This is the underside of a small aircraft's starboard outer wing panel. With x outboard from the panel's root and y aft of the root's leading edge, the section is a Clark Y thinned to 10.5%. Its chord is 220 mm at x 0 and 172 mm at x 534, where the leading edge has swept back 82 mm. Root rib and tip piece meet the skin at x 4 and x 518. An aileron with a 5 mm nose radius hinges on the line from (128, 188) to (518, 214). The servo comes out downward through a bay 45.5 × 37.5 mm, square to that hinge line, at about x 191 to 239 and y 108 to 149. Spar, ribs and foam webs are bonded inside. An upper skin meets it at the nose, where both are bonded round a 5 mm spruce dowel, and is bonded to it along the trailing edge inboard of the aileron. Air load reaches about 580 Pa in a 6 g gust; 150 a year, and every gram counts.

The spar takes the bending, so this skin has only to hold the section and close the box against twist. Ribs and webs support it, which allows 0.5 mm sheet. It then weighs about 45 g, and 1 mm would double that.

PC-ABS is thermoformed over one tool: a shallow open shell suits the process, and 150 a year doesn't pay for an injection tool of this length. The sheet bonds well to wood and foam.

A router trims it afterwards. The aileron's cut-out runs 5.8 mm ahead of the hinge line, which leaves 0.8 mm in front of the aileron's nose. The servo opening is 0.4 mm larger than the bay on each side. Inner corners have 2 mm radii, as a cutter leaves them. At the nose the edge stops 0.09 mm short of the joint plane, half of a thin glue seam.

The part in build123d (millimetres):

```python
"""Right lower skin. Drawn as the port skin and mirrored at the end, so outboard is -x in the result."""

import math
from functools import cache
from build123d import *

ADD = Mode.ADD
CUT = Mode.SUBTRACT
HERE = Location()
BOND, SEAM = 0.15, 0.09  # glue line, and half that of a butt seam
FOIL = ((0, 0, 0), (0.5, 1.0, -0.95), (1.25, 1.7, -1.5), (2.5, 2.6, -1.95), (5, 3.95, -2.35), (10, 5.7, -2.65), (20, 7.55, -2.62), (30, 8.2, -2.31),
        (40, 8.2, -1.98), (50, 7.7, -1.65), (60, 6.8, -1.32), (70, 5.5, -0.99), (80, 3.9, -0.66), (90, 2.05, -0.33), (100, 0, 0))
CHORD, TIP_CHORD, SWEEP = 220, 172, 82
PANEL_SPAN = 534
SKIN = 0.5
EDGE = SKIN + BOND  # half thickness of the trailing edge, and depth of the ribs
PANEL_X = (4.2, 518)
CUTTER_R = 2  # corners that the router leaves
AILERON, AILERON_R, HORN_X = ((128, 188), (PANEL_X[1], 214)), 5, 228  # ends of the hinge line
ARM = 15
LONG_LINK = 60
CASES = {"wing": (3.5, 33.5, -22, 8, -5, 5), "tail": (3.5, 22.5, -17.5, 6, -3, 5)}  # 30 x 30 x 10, and 8 thick where weight counts
BAYS = {"wing": (-5.5, 40, -24, 13.5), "tail": (-5, 29, -20, 13)}
SERVO, BAY = CASES["wing"], BAYS["wing"]
HINGE_GAP = 0.8


def chord_at(x):
    """Leading edge and chord of an outer panel."""
    return SWEEP * x / PANEL_SPAN, CHORD + (TIP_CHORD - CHORD) * x / PANEL_SPAN


def foil(x, side, depth=0.0):
    """The upper (1) or lower (-1) line of the wing section, nose to tail, at a depth under the surface."""
    front, chord = chord_at(x)
    line = [Vector(front + chord * row[0] / 100, chord * row[side] / 100 + side * EDGE * row[0] / 100) for row in FOIL]
    ways = [Vector(0, side), *(((b - a).normalized() + (c - b).normalized()).normalized() for a, b, c in zip(line, line[1:], line[2:])), Vector(1, 0)]
    return [(p.X + side * depth * w.Y, p.Y - side * depth * w.X) for p, w in zip(line, ways)]


def foil_edge(x, side, depth=0.0):
    points = [Vector(p) for p in foil(x, side, depth)]
    marks = [math.sqrt(row[0]) for row in FOIL]
    ends = [Vector(0, points[1].Y / marks[1]), (points[-1] - points[-2]) / (marks[-1] - marks[-2]) * 1.03]
    return Edge.make_spline(points, ends, parameters=marks, scale=False)


def surface(x, y, side, depth=0.0):
    """Height of the wing's upper or lower surface."""
    edge, low, high = foil_edge(x, side, depth).geom_adaptor(), 0.0, math.sqrt(FOIL[-1][0])
    for _ in range(30):
        middle = (low + high) / 2
        low, high = (middle, high) if edge.Value(middle).X() < y else (low, middle)
    return edge.Value(low).Y()


def on_line(ends, x):
    (x0, y0), (x1, y1) = ends
    return y0 + (y1 - y0) * (x - x0) / (x1 - x0)


def facing(origin, z, x=None):
    return Plane(origin, x_dir=x, z_dir=z).location


def spot(place, x=0, y=0, z=0):
    return [round(v, 3) for v in (place * Pos(x, y, z)).position]


def aileron_place():
    """On the hinge line at the horn, square to the flat underside of the port panel."""
    inner, outer, ahead = (Vector(x, y, surface(x, y, -1)) for x, y in ((HORN_X, on_line(AILERON, HORN_X)), AILERON[1], (HORN_X, 130)))
    down = (outer - inner).cross(ahead - inner).normalized()
    return facing(inner - down * AILERON_R, down, inner - outer)


def linkage(hinge, link, rise=0.0):
    """Places of the horn's hinge, the servo and the rod of a parallelogram."""
    servo = hinge * Pos(0, -math.sqrt(link ** 2 - rise ** 2), rise)
    return {"hinge": hinge, "servo": servo, "link": link, "rod": servo * Pos(0, 0, ARM) * Rot(-math.degrees(math.asin(rise / link)), 0, 0)}


AILERON_HINGE = aileron_place()
AILERON_SERVO = linkage(AILERON_HINGE, LONG_LINK)["servo"]


def block(x0, x1, y0, y1, z0, z1, mode=ADD, at=HERE):
    with Locations(at * Pos((x0 + x1) / 2, (y0 + y1) / 2, (z0 + z1) / 2)):
        Box(abs(x1 - x0), abs(y1 - y0), abs(z1 - z0), mode=mode)


def figure(corners, r=0.0, grow=0.0):
    """A sketch through corners, rounded and grown."""
    corners = list(corners)
    if sum(a[0] * b[1] - a[1] * b[0] for a, b in zip(corners, corners[1:] + corners[:1])) < 0:
        corners.reverse()
    with BuildSketch() as sketch:
        Polygon(*corners, align=None)
        if r:
            fillet(sketch.vertices(), r)
        if grow:
            offset(amount=grow)
    return sketch.face()


def skin(side, stations):
    """One skin between two (place, station of the section)."""
    outlines = []
    for at, x in stations:
        outer, inner = foil_edge(x, side), foil_edge(x, side, SKIN)
        outlines.append(Plane.YZ.offset(at) * Wire([outer, Edge.make_line(outer @ 1, inner @ 1), inner, Edge.make_line(inner @ 0, outer @ 0)]))
    add(Solid.make_loft(outlines, True))
    block(-600, 600, -10, 150, -side, side * SEAM, CUT)


def panel_cuts(side):
    """The aileron's cut-out, and in the lower skin the servo's."""
    inner, outer, ahead = AILERON[0][0], PANEL_X[1] + 12, AILERON_R + HINGE_GAP
    cuts = [figure([(inner, on_line(AILERON, inner) - ahead), (outer, on_line(AILERON, outer) - ahead), (outer, 270), (inner, 270)], CUTTER_R)]
    if side < 0:
        corners = ((BAY[0] - 0.4, BAY[2] - 0.4), (BAY[1] + 0.4, BAY[2] - 0.4), (BAY[1] + 0.4, BAY[3] + 0.4), (BAY[0] - 0.4, BAY[3] + 0.4))
        cuts.append(figure([tuple(spot(AILERON_SERVO, x, y, SERVO[5])[:2]) for x, y in corners], CUTTER_R))
    return cuts


@cache
def panel_skin(side):
    with BuildPart() as shell:
        skin(side, [(x, x) for x in PANEL_X])
        for outline in panel_cuts(side):
            extrude(outline, 30, both=True, mode=CUT)
    return shell.part


part = panel_skin(-1)

with BuildPart() as piece:
    add(part)
    mirror(about=Plane.YZ, mode=Mode.REPLACE)

result = piece.part
```
